Grippers bolt to this part, which turns with the output of a small reducer at the end of a robot arm. Toward the tool it must offer an ISO 9409-1-31.5-4-M5 face: 40 mm spigot, 20 mm recess, four M5 threads and a 5 mm pin hole on a 31.5 mm circle. The reducer's output face, the datum, is 34 mm in diameter, with six M3 threads 7 mm deep on a 13 mm circle and a 3 mm dowel hole 4 mm deep at 13 mm radius; the fixed housing round it lies 3 mm behind the datum. The payload is 5 kg and the torque peaks at 4.8 N m. Build 300 a year, light, for indoor use.

Both faces are round and must share one axis, so the flange is turned from 6061-T6 and then drilled.

The reducer's screws have to go in from the tool's side. They fit inside the ISO recess: heads 5.5 mm across on a 13 mm circle stay within its 20 mm. I make the recess 9 mm deep, which leaves a 3 mm web for the M3 screws to clamp. An 8 mm screw then reaches 5 mm into the reducer. Six screws at about 2.5 kN each hold 6 × 2,500 × 0.15 × 0.0065 = 14.6 N m by friction, three times the peak.

At the back, a seat 34 mm in diameter and 2 mm deep centres on the output. It leaves 1 mm to the fixed housing.

The body is 60 mm across and 10 mm thick, with a 4 mm high spigot. The M5 threads are 8 mm deep. The 3 mm dowel's hole is 5 mm deep, so the dowel can be pressed home here before assembly. A fine groove runs round the rim.

CAD program (OpenSCAD, mm):

```openscad
// Tool flange. z runs down, from its back to the tool's face; the reducer's output face, the datum, lies at z = 2.

$fn = 96;
eps = 0.01;

// by nominal size: [size, value]
PITCH = [[2, 0.4], [2.5, 0.45], [3, 0.5], [4, 0.7], [5, 0.8], [6, 1], [8, 1.25], [10, 1], [12, 1.25], [16, 1], [17, 1]];  // fine from M10 up
TAP_DRILL = [[3, 2.5], [4, 3.3], [5, 4.2], [6, 5], [8, 6.8], [10, 9], [12, 10.8]];
CLEARANCE = [[2, 2.2], [2.5, 2.9], [3, 3.4], [4, 4.5], [5, 5.5], [6, 6.6], [8, 9]];
DOWEL_L = [[3, 8], [4, 10], [5, 12]];  // ISO 2338; as a rule half is pressed in, and the other half has room behind it
DOWEL_ROOM = 1;
DRILL_POINT = tan(20);
LEAD_IN = 0.5;  // chamfer on seats, spigots and shaft ends
DOWEL_LEAD_IN = 0.3;
OUTPUT_PILOT = 2;
FLANGE_D = 60;
FLANGE_T = 10;
FLANGE_SEAM = [0.5, 0.3];  // width, depth

// ISO 9409-1-31.5-4-M5
ISO_SPIGOT = [40, 4];
ISO_RECESS = [20, 9];
ISO_PIN = [15.75, 0];
ISO_SCREWS = circle_of(31.5, 4, 45);
ISO_THREAD = [5, 8];

BAR_PIN_DEPTH = 4;
WRIST_GEAR_OUTPUT = 34;
FLANGE_SCREWS = circle_of(13, 6);
FLANGE_DOWEL = [-13, 0];

face = FLANGE_T + ISO_SPIGOT[1];
spigot = ISO_SPIGOT[0] - 0.02;

function circle_of(diameter, count, first = 0) =
    [for (k = [0 : count - 1]) diameter / 2 * [cos(first + 360 * k / count), sin(first + 360 * k / count)]];

// A body of revolution about z, from its half section as [diameter, z].
module turned(section) {
    rotate_extrude()
        polygon([for (p = section) [p[0] / 2, p[1]]]);
}

// A cutter for a round hole, downward from z = 0; section runs from its mouth to the axis at its floor.
module cut_down(section) {
    turned(concat([[0, eps], [section[0][0], eps]], section));
}

module plain_hole(d, depth) {
    cut_down([[d, 0], [d, -depth], [0, -depth]]);
}

// A blind thread, with the tap drill three pitches deeper.
module tapped_hole(size, depth) {
    core = lookup(size, TAP_DRILL);
    end = depth + 3 * lookup(size, PITCH);
    cut_down([
        [size, 0], [size, -depth],
        [core, -depth], [core, -end],
        [0, -end - core / 2 * DRILL_POINT]
    ]);
}

// A blind reamed H7 hole for half a dowel.
module dowel_hole(d, room = 0) {
    depth = lookup(d, DOWEL_L) / 2 + room;
    core = d - 0.2;
    end = depth + 1;
    cut_down([
        [d + 2 * DOWEL_LEAD_IN, 0], [d, -DOWEL_LEAD_IN], [d, -depth],
        [core, -depth], [core, -end],
        [0, -end - core / 2 * DRILL_POINT]
    ]);
}

// An H7 bore with its lead-in.
module seat(d, depth) {
    cut_down([[d + 2 * LEAD_IN, 0], [d, -LEAD_IN], [d, -depth], [0, -depth]]);
}

// Places on a face that looks up.
module above(points, z) {
    for (p = points)
        translate([p[0], p[1], z]) children();
}

// Places on a face that looks down.
module below(points, z = 0) {
    for (p = points)
        translate([p[0], p[1], z]) rotate([180, 0, 0]) children();
}

module blank() {
    seam_d = FLANGE_D - 2 * FLANGE_SEAM[1];
    seam_low = FLANGE_T / 2;
    seam_high = seam_low + FLANGE_SEAM[0];
    turned([
        [0, 0],
        [FLANGE_D - 2 * LEAD_IN, 0], [FLANGE_D, LEAD_IN],
        [FLANGE_D, seam_low], [seam_d, seam_low], [seam_d, seam_high], [FLANGE_D, seam_high],
        [FLANGE_D, FLANGE_T - LEAD_IN], [FLANGE_D - 2 * LEAD_IN, FLANGE_T],
        [spigot, FLANGE_T],
        [spigot, face - LEAD_IN], [spigot - 2 * LEAD_IN, face],
        [0, face]
    ]);
}

difference() {
    blank();
    below([[0, 0]])
        seat(WRIST_GEAR_OUTPUT, OUTPUT_PILOT);
    above([[0, 0]], face)
        seat(ISO_RECESS[0], ISO_RECESS[1]);
    above(FLANGE_SCREWS, face - ISO_RECESS[1])
        plain_hole(lookup(3, CLEARANCE), face - ISO_RECESS[1]);
    above(ISO_SCREWS, face)
        tapped_hole(ISO_THREAD[0], ISO_THREAD[1]);
    above([ISO_PIN], face)
        dowel_hole(5, lookup(5, DOWEL_L) / 2 - BAR_PIN_DEPTH);
    below([FLANGE_DOWEL], OUTPUT_PILOT)  // this dowel is pressed home here, and has its room in the reducer's output
        dowel_hole(3, DOWEL_ROOM);
}
```
